- Round coloured cap on each side of a toy robot's knees. It should look like the head of a big pivot bolt.
- It sits in a round recess in the leg: 13.7 mm across, 0.5 mm deep, flat floor. The knee round it is 16 mm across.
- In the middle of the floor is a pocket 3 mm across and 0.55 mm deep. On the inner sides of the legs there is a screw hole of about 5.4 mm instead, which the cap must hide.
- It carries no load but knocks and picking fingers, and must not come off.
- Colour changes between versions; no paint.
- One piece has to serve all four places, 400,000 a year.

A plain disc of coloured ABS does this, cemented to the flat floor of the recess. At 13.5 mm across it drops in with 0.1 mm all round. It is 2 mm thick, so 1.5 mm stands proud, and the rim is rounded by 0.8 mm so that a knock slides off and a nail finds little hold.

The bolt look comes from a shallow ring and a slot 1.2 mm wide and 0.6 mm deep. Both open outward, so the mould is two simple halves. A round cap can't be fitted the wrong way, which lets one mould serve every knee.

The gate is on the middle of the flat back, out of sight. Its stub falls into the small pocket, or into the screw hole, and the cap still sits flat.

The model, in CadQuery:

```python
"""Knee cap."""

import cadquery as cq

KNEE_CAP_D = 13.5


def round_cap(d, height):
    """A domed disc with a ring and a slot, like the head of a large screw."""
    r = d / 2
    cap = (
        cq.Workplane("XZ")
        .polyline([
            (0, 0),
            (r, 0),
            (r - 0.1, height - 0.7),
            (r * 0.62, height - 0.2),
            (r * 0.56, height - 0.6),
            (r * 0.5, height - 0.1),
            (0, height),
        ])
        .close()
        .revolve(360, (0, 0), (0, 1))
        # the rim's upper edge, second largest circle
        .edges(cq.selectors.RadiusNthSelector(-2))
        .fillet(0.8)
    )
    width = 1.2
    slot = (
        cq.Workplane("XY", origin=(0, 0, height - 0.6))
        .rect(2 * r * 0.33 + width, width)
        .extrude(1.6)
        .edges("|Z")
        .fillet(width / 2 - 0.1)
    )
    return cap.cut(slot)


result = round_cap(KNEE_CAP_D, 2)
```
